Small brushed motors drive the two wheels and the side brush of a cleaning robot through greased plastic gears. One pinion must serve all three motors.

Requirements:
- Shaft: 2.0 mm, with a flat 0.6 mm from its axis over the last 4.1 mm. The pinion must hold on it without a screw.
- Mating gears: acetal, module 0.5, 20 degrees, profile shift −0.3. One has 46 teeth at a centre distance of 14.5 mm and a face of 3.8 mm; the other has 40 teeth at 13.0 mm and a face of 3.5 mm.
- Room along the shaft: 5 mm between the case's floor and a stop.
- Torque: 22 mN·m at stall. Speed: up to 6,000 rpm.
- Volume: 300,000 a year.

Both centre distances leave room for 12 teeth: 0.5 × (46 + 12) / 2 = 14.5 mm, and 13.0 mm with 40. Twelve standard teeth would be undercut, so the profile is shifted by +0.3, which matches the −0.3 of the mating gears and keeps the centres. Each tooth is thinned by 0.05 mm for backlash.

PA6 is tough, and runs better against acetal than acetal on itself. At stall the tooth force is 22 / 3 = 7.3 N, little for a face of 3.5 mm or more.

The bore is 1.96 mm, a light press on the shaft, and its flat carries the torque. About 1.5 mm of wall remains under the tooth roots. The pinion is 4 mm long, which covers either gear's face and fits the 5 mm. It is a plain injection moulding without draft, gated on one end, clear of the teeth.

CAD program (CadQuery, mm):

```python
"""Motor pinion."""

import math
import cadquery as cq

PINION = 12
MODULES, SHIFT = (0.5, 0.6, 0.8), 0.3
SMALL_FACE = dict(shaft=2, flat=0.6)  # sizes 320 and 370


def polar(radius, angle):
    return radius * math.cos(math.radians(angle)), radius * math.sin(math.radians(angle))


def gear(teeth, module, shift=0):
    """Involute spur teeth of 20 degrees, one of them on +x, each thinned by a tenth of the module."""
    pressure = math.radians(20)
    pitch = module * teeth / 2
    base, tip, root = pitch * math.cos(pressure), pitch + module * (1 + shift), pitch - module * (1.25 - shift)
    involute = lambda a: math.tan(a) - a
    thick = module * (math.pi / 2 + 2 * shift * math.tan(pressure) - 0.1)
    half = lambda r: math.degrees(thick / (2 * pitch) + involute(pressure) - involute(math.acos(min(1, base / r))))
    start = max(base, root)
    flank = (start, start + 0.4 * (tip - start), tip)
    step = 360 / teeth
    profile = cq.Workplane("XY").moveTo(*polar(start, -half(start)))
    for k in range(teeth):
        at = k * step
        up, down = [[polar(r, at + way * half(r)) for r in flank] for way in (-1, 1)]
        profile = profile.threePointArc(up[1], up[2]).lineTo(*down[2]).threePointArc(down[1], down[0])
        if root < start - 0.1:
            profile = profile.lineTo(*polar(root, at + half(start))).lineTo(*polar(root, at + step - half(start)))
        if k < teeth - 1:
            profile = profile.lineTo(*polar(start, at + step - half(start)))
    return profile.close()


def motor_pinion(shaft, flat):
    r = shaft / 2 - 0.02
    y = math.sqrt(r**2 - flat**2)
    bore = cq.Workplane("XY").moveTo(flat, y).threePointArc((-r, 0), (flat, -y)).close().extrude(4)
    return gear(PINION, MODULES[0], SHIFT).extrude(4).cut(bore)


result = motor_pinion(**SMALL_FACE)
```
